This is the backbone of an animatronic pterosaur's head. Datum: the nod axis, x forward along the head, y up, all in the mid-plane.

- At the rear it enters a blind socket of 24.5 mm bore in the nod housing (56 mm outside). The socket starts 17 mm from the axis and points 52° above x.
- A 5 mm skull plate hangs below it. The plate's top edge lies at y = 88 and ends at x = 310. At the rear it turns down by 52°, with a 60 mm radius, and runs straight to the housing.
- The crest stands on two upright legs of 18 mm tube, at x = 145 and x = 350, ending at y = 96.
- The beak's foam needs a core as far as x = 700, y = −52.

The skin lies at y = 138 up to x = 240, at 100 for x = 450 and at 55 for x = 580. Visitors may push the beak's tip, at x = 835 and y = −92, with 150 N in any direction. 20 a year.

One bent tube can run from the socket to the beak without a joint. The 24.5 mm socket calls for 24 mm tube. It rises at 52°, runs level at y = 100 so that its underside meets the plate at y = 88, then drops 27° from x = 400 to the beak. Both bends have a 72 mm radius, three diameters.

The crest's legs stand in two 18.5 mm holes drilled in the top wall, where they can be welded all round. The front hole lies beyond the skull plate, so it is the weak section. The beak's tip is 522 mm from it, so the worst push gives 78 N m there. With the hole counted as empty, a 2 mm wall keeps a section modulus of about 230 mm³: 340 MPa. That rules out S235 and leaves S355 only a few per cent. The welded leg gives some of the strength back, but this joint is to be tested. Sideways, the full tube at the housing sees at most about 175 MPa.

The model, in build123d:

```python
"""Skull bow. The crest's tube stands in two holes in its top."""

import math
from build123d import *

CORE_D, CORE_BEND_R, CORE_FROM = 24, 72, 17  # CORE_FROM: from the nod axis to the tube's end in its housing
BOW_WALL, BOW_HEADING, BOW_Y, BOW_KNEE, BOW_END = 2, 52, 100, 400, (700, -52)  # from the nod axis
CREST_D = 18
CREST_ROOTS = (145, 350)
TUBE_PLAY = 0.5  # of a bent tube in the hole that it is welded into
CREST_HOLES = CREST_ROOTS[0] + TUBE_PLAY / 2, CREST_ROOTS[1] - TUBE_PLAY / 2  # the crest's legs lie against their outer sides


def polar(r, degrees, about=(0, 0)):
    return about[0] + r * math.cos(math.radians(degrees)), about[1] + r * math.sin(math.radians(degrees))


def bow_path():
    """The skull's backbone: from the nod housing over the eyes into the beak."""
    return [polar(CORE_FROM, BOW_HEADING), polar(BOW_Y / math.sin(math.radians(BOW_HEADING)), BOW_HEADING), (BOW_KNEE, BOW_Y), BOW_END]


def bent_path(corners, radius):
    """Straights between the corners, joined by arcs."""
    corners = [Vector(c) for c in corners]
    edges, last = [], corners[0]
    for before, here, after in zip(corners, corners[1:], corners[2:]):
        come, go = (here - before).normalized(), (after - here).normalized()
        back = radius * math.tan(math.radians(come.get_angle(go) / 2))
        edges += [Edge.make_line(last, here - come * back), Edge.make_tangent_arc(here - come * back, come, here + go * back)]
        last = here + go * back
    return Wire([*edges, Edge.make_line(last, corners[-1])])


def bent(corners, radius, d, wall=0):
    """Rod or tube, bent through the corners."""
    path = bent_path(corners, radius)
    with BuildPart() as piece:
        with BuildSketch(Plane(Vector(corners[0]), z_dir=Vector(corners[1]) - Vector(corners[0]))):
            Circle(d / 2)
            if wall:
                Circle(d / 2 - wall, mode=Mode.SUBTRACT)
        sweep(path=path)
    return piece.part


with BuildPart() as bow:
    add(bent(bow_path(), CORE_BEND_R, CORE_D, BOW_WALL))
    with BuildSketch(Plane.ZX.offset(BOW_Y)):
        with Locations(*((0, x) for x in CREST_HOLES)):
            Circle((CREST_D + TUBE_PLAY) / 2)
    extrude(amount=CORE_D, mode=Mode.SUBTRACT)

result = bow.part
```
